- Joins a humanoid robot's waist drive to the upright plate of its pelvis. 100 a year.
- Datum: the waist's vertical axis, at hip-axis height.
- Pelvis plate: its front face is 68 mm behind the axis. M5 clearance holes at 32 mm either side, 44 and 78 mm up; 4 mm dowels at 20 mm either side, 44 mm up.
- Drive: 82 mm across. It hangs below its mounting face, which is 95 mm up, and its output points up. Pilot 57 mm, six M3 threads and a 3 mm clocking pin on a 76 mm circle, the pin at the front, midway between two threads.
- The turning torso begins 7 mm above that face.
- An inertial sensor needs a flat front face with two M3 threads, 20 mm apart, 78 mm up.
- Loads: 91 N m about the axis; 35 kg of upper body; 58 N m forward tilt from outstretched arms. Dry indoor use.

The drive has to stand square on a plate that lies 68 mm behind it, so I make seat and flange one piece, milled from 7075. A welded or bolted corner would add a joint just where the tilt acts.

The top is 6 mm thick, which leaves 1 mm under the turning torso. The M3 heads are sunk into it. Below, a cup with an 84 mm bore clears the drive by 1 mm all round and braces the top, with walls about 5 mm thick at the sides. The front wall is 10 mm, because the sensor's threaded holes go 7.5 mm deep.

The flange runs down to 36 mm. Tilt and weight make 81 N m about that edge, so each upper screw pulls 81 / 0.042 / 2 = 960 N. The waist's torque adds 710 N. An M5 holds that easily. The two dowels set the position.

The model, in CadQuery:

```python
"""Waist bracket."""

import math
import cadquery as cq

ROLL_Z = 890
WAIST_Z = 992
PITCH = {2.5: 0.45, 3: 0.5, 4: 0.7, 5: 0.8, 6: 1, 8: 1.25, 10: 1.5, 12: 1.75}
CLEAR = {2.5: 2.9, 3: 3.4, 4: 4.5, 5: 5.5, 6: 6.6, 8: 9, 10: 11, 12: 13}
CBORE = {2.5: 5, 3: 6.2, 4: 8, 5: 9.5, 6: 11}
SUNK = 0.2  # a head lies this far under the face
SLIP = 0.03  # play of a dowel in its hole
MEDIUM = {"od": 82, "pilot": 57, "pcd": 76, "screw": 3, "count": 6, "plate": 6}
LARGE = {"od": 114, "pilot": 78, "pcd": 107, "screw": 4, "count": 6, "plate": 8}
FRAME_DOWEL = (4, 12)
PELVIS_SCREWS = [(x, z) for x in (-32, 32) for z in (44, 78)]
PELVIS_DOWELS = ((-20, 44), (20, 44))
ROLL_FACE = 76  # from the hip roll centre
PELVIS_FACE = ROLL_FACE - LARGE["plate"]
SENSOR_SCREWS = [(x, 78) for x in (-10, 10)]


def outline(z, *corners):
    """A closed wire at height z that runs anticlockwise round circles (u, v, r)."""
    normals = [
        math.atan2(b[1] - a[1], b[0] - a[0]) - math.acos((a[2] - b[2]) / math.dist(a[:2], b[:2]))
        for a, b in zip(corners, corners[1:] + corners[:1])
    ]

    def on(c, t):
        return c[0] + c[2] * math.cos(t), c[1] + c[2] * math.sin(t)

    wire = cq.Workplane("XY", origin=(0, 0, z))
    for k, c in enumerate(corners):
        come, go = normals[k - 1], normals[k]
        sweep = (go - come) % math.tau
        wire = wire.lineTo(*on(c, come)) if k else wire.moveTo(*on(c, come))
        wire = wire.threePointArc(on(c, come + sweep / 2), on(c, go))
    return wire.close()


def both_sides(*corners):
    """Corners of the right half, from the bottom up, followed by their mirror images."""
    return (*corners, *((-u, v, r) for u, v, r in corners[::-1] if u))


def tapped(body, plane, spots, d, depth):
    return (
        body.copyWorkplane(plane)
        .pushPoints(spots)
        .cboreHole(round(d - PITCH[d], 2), d, depth, depth + 3 * PITCH[d])
    )


def dowel_holes(body, plane, spots, room):
    """Blind and reamed, for the dowels of a frame."""
    d, length = FRAME_DOWEL
    return (
        body.copyWorkplane(plane)
        .pushPoints(spots)
        .cboreHole(round((d + room - 0.2) * 20) / 20, d + room, length / 2 + 0.5, length / 2 + 2.5)
    )


def drive_seat(body, face, drive):
    """Pilot bore, screw holes and clocking hole in the plate that carries a drive."""
    screw, plate, radius = drive["screw"], drive["plate"], drive["pcd"] / 2
    top = cq.Workplane(cq.Plane(origin=(0, 0, face + plate), xDir=(0, -1, 0), normal=(0, 0, 1)))
    return (
        body.copyWorkplane(top)
        .pushPoints([(0, 0)])
        .hole(drive["pilot"], plate)
        .polarArray(radius, 180 / drive["count"], 360, drive["count"])
        .cboreHole(CLEAR[screw], CBORE[screw], screw + SUNK, plate)
        .pushPoints([(radius, 0)])
        .hole(screw + 0.1, plate)
    )


def make_waist_bracket():
    """A cup for the waist drive, with a flange that goes on the pelvis plate."""
    face = WAIST_Z - ROLL_Z - 7
    cup = outline(64, *both_sides((20, -30, 22), (27, 0, 20), (42, PELVIS_FACE - 3, 3))).extrude(
        face + MEDIUM["plate"] - 64
    )
    flange = (
        cq.Workplane("XY", origin=(0, (46 + PELVIS_FACE) / 2, 36))
        .rect(82, PELVIS_FACE - 46)
        .extrude(64 - 36)
        .edges("|Z")
        .fillet(3)
    )
    cavity = cq.Workplane("XY", origin=(0, 0, 64)).circle(MEDIUM["od"] / 2 + 1).extrude(face - 64)
    bracket = cup.union(flange).cut(cavity)
    bracket = drive_seat(bracket, face, MEDIUM)

    pelvis = cq.Workplane("ZX", origin=(0, PELVIS_FACE, 0))
    bracket = tapped(bracket, pelvis, [(z, x) for x, z in PELVIS_SCREWS], 5, 10)
    bracket = dowel_holes(bracket, pelvis, [(z, x) for x, z in PELVIS_DOWELS], SLIP)
    return tapped(bracket, cq.Workplane("XZ", origin=(0, -52, 0)), SENSOR_SCREWS, 3, 6)


result = make_waist_bracket()
```
